We need the handle by which a full cupcake carrier is carried in one hand. It turns on the lid and folds flat into it. Take the pivot axis as datum, with x along it from the lid's middle and y in the direction in which the handle folds.

- Two ears on the lid have outer faces at x = ±72, walls 2 mm thick and 5.3 mm eyes on the axis. Small sills under the eyes reach out to x = ±73.6.
- Folded, it lies in an arched channel whose floor is 5.2 mm below the axis. The channel's outer edge runs from x = ±87.5 to y = 55 in the middle, and its inner edge from x = ±72 to y = 38.
- Upright, it needs 30 mm of finger room over an 80 mm palm. The lid's surface there is at most level with the axis.
- It must hold 74 N, and go on by hand without tools or loose hardware.
- 100,000 a year, washed in hot water.

The handle has to spring over the ears once and then never let go, so I make it a single arch in polypropylene with pins that point inward. Under load the legs draw together and push the pins further in. Each 5 mm pin is 6 mm long and reaches about 4 mm past the ear's face. A bevel on its underside spreads the arch as it is pressed down.

The arch rises 52 mm with a 10 mm grip, which leaves 34 mm under the ends of the palm. The legs stand 148 mm apart inside, just clear of the sills.

The grip is a 10 x 10 mm channel with 2 mm side walls, cored from the back between five cross ribs, because a solid bar would sink as it cools. With the load spread over the palm it sees 37 x (71 - 20) / 125 = 15 MPa, against a yield of about 27.

It is injection-moulded flat, with the pins on the parting line, so the tool needs no slides.

The part in OpenSCAD (millimetres):

```openscad
// Carry handle. x along the pins, y up the arch, z toward the face that shows when it is folded.

$fn = 96;
eps = 0.01;

DRAFT = 1;
EAR_X = 72;
SPAN = 160;
RISE = 52;
GRIP_H = 10;
GRIP_W = 10;
GRIP_R = 2.4;
LEG_T = 6;
LEG_H = 10;
GRIP_WALL = 2;
GRIP_RIBS = 5;
GRIP_RIB_T = 1.2;
GRIP_RIB_PITCH = 28;
PIN_D = 5;
PIN_L = 6;
PIN_TIP = 0.8;

outer = SPAN / 2;
inner = SPAN / 2 - LEG_T;
back = -GRIP_W / 2;
floor = GRIP_W / 2 - GRIP_R;

// How far a drafted side leans in over a height h
function lean(h) = h * tan(DRAFT);

function arc_points(c, r, from, to, steps) =
    [for (i = [0:steps]) let (a = from + (to - from) * i / steps) c + r * [cos(a), sin(a)]];

// The area under an arch: upright sides at +-x from foot to bend, then an arc through top.
// The corners at the bend are rounded; inset moves the whole outline inward.
function arch(x, foot, bend, top, inset = 0) =
    let (
        corner = 10,
        h = top - bend,
        r = (x * x + h * h) / (2 * h),
        cy = top - r,
        cx = x - corner,
        dy = sqrt(pow(r - corner, 2) - cx * cx),
        a = atan2(dy, cx),
        n = $fn / 8,
        right = arc_points([cx, cy + dy], corner - inset, 0, a, n),
        crown = arc_points([0, cy], r - inset, a, 180 - a, $fn * 3 / 4),
        left = arc_points([-cx, cy + dy], corner - inset, 180 - a, 180, n)
    )
    concat(
        [[-x + inset, foot + inset], [x - inset, foot + inset]],
        [for (i = [0:n - 1]) right[i]],
        crown,
        [for (i = [1:n]) left[i]]
    );

// A solid arch through levels of [z, inset], from the lowest up
module arch_solid(x, foot, bend, top, levels) {
    rings = [for (l = levels) [for (p = arch(x, foot, bend, top, l[1])) [p[0], p[1], l[0]]]];
    n = len(rings[0]);
    m = len(rings);
    polyhedron(
        points = [for (ring = rings) each ring],
        faces = concat(
            [[for (i = [0:n - 1]) i]],
            [[for (i = [n - 1:-1:0]) (m - 1) * n + i]],
            [for (k = [0:m - 2], i = [0:n - 1])
                [k * n + i, (k + 1) * n + i, (k + 1) * n + (i + 1) % n]],
            [for (k = [0:m - 2], i = [0:n - 1])
                [k * n + i, (k + 1) * n + (i + 1) % n, k * n + (i + 1) % n]]
        ),
        convexity = 4
    );
}

// Levels of a fillet between the drafted side and the face at GRIP_W / 2
function fillet_levels(r) =
    let (z = GRIP_W / 2 - r, d = lean(z) + r / cos(DRAFT), n = $fn / 8)
    [for (i = [0:n]) let (a = DRAFT + (90 - DRAFT) * i / n) [z + r * sin(a), d - r * cos(a)]];

module bow() {
    front_edge = fillet_levels(GRIP_R);
    back_edge = fillet_levels(GRIP_WALL / 2);
    last = len(back_edge) - 1;
    levels = concat(
        [for (i = [last:-1:0]) [-back_edge[i][0], back_edge[i][1]]],
        [[0, 0]],
        front_edge
    );
    end = len(levels) - 1;
    opening = concat(
        [[levels[0][0] - eps, -levels[0][1]]],
        [for (l = levels) [l[0], -l[1]]],
        [[levels[end][0] + eps, -levels[end][1]]]
    );
    difference() {
        arch_solid(outer, -GRIP_W, LEG_H + 2, RISE, levels);
        arch_solid(inner, -2 * GRIP_W, LEG_H, RISE - GRIP_H, opening);
    }
}

// Rounded feet
module feet_envelope() {
    rotate([90, 0, 90])
        linear_extrude(2 * SPAN, center = true) {
            circle(d = GRIP_W);
            translate([0, -GRIP_W]) square([2 * RISE, 2 * GRIP_W]);
        }
}

module ribs() {
    z0 = back - 2 * eps;
    z1 = floor + eps;
    w0 = GRIP_RIB_T / 2 + lean(z0 - back);
    w1 = GRIP_RIB_T / 2 + lean(z1 - back);
    for (i = [0:GRIP_RIBS - 1])
        translate([(i - (GRIP_RIBS - 1) / 2) * GRIP_RIB_PITCH, 0, 0])
            rotate([90, 0, 0])
                linear_extrude(2 * RISE, center = true)
                    polygon([[-w0, z0], [w0, z0], [w1, z1], [-w1, z1]]);
}

// Cored out from the back between cross ribs
module pockets() {
    difference() {
        arch_solid(outer - GRIP_WALL, -GRIP_W / 5, LEG_H + 1.5, RISE - GRIP_WALL,
            [[back - eps, lean(-eps)], [floor, lean(floor - back)]]);
        arch_solid(inner + GRIP_WALL, -GRIP_W, LEG_H + 0.5, RISE - GRIP_H + GRIP_WALL,
            [[back - 2 * eps, -lean(-2 * eps)], [floor + eps, -lean(floor - back + eps)]]);
        ribs();
    }
}

// Inward pins. Pressed down on the lid's ears, their bevels spread the arch until they spring into the eyes
module bevel() {
    tip = [inner - PIN_L, PIN_D / 2 - PIN_TIP];
    heel = [EAR_X, -PIN_D / 2];
    over = eps * (heel - tip);
    a = tip - over;
    b = heel + over;
    linear_extrude(2 * PIN_D, center = true)
        polygon([a, [a[0], b[1]], b]);
}

module pin() {
    difference() {
        translate([inner - PIN_L, 0, 0])
            rotate([0, 90, 0])
                cylinder(d = PIN_D, h = PIN_L + 1);
        bevel();
    }
}

union() {
    difference() {
        intersection() {
            bow();
            feet_envelope();
        }
        pockets();
    }
    pin();
    mirror([1, 0, 0]) pin();
}
```
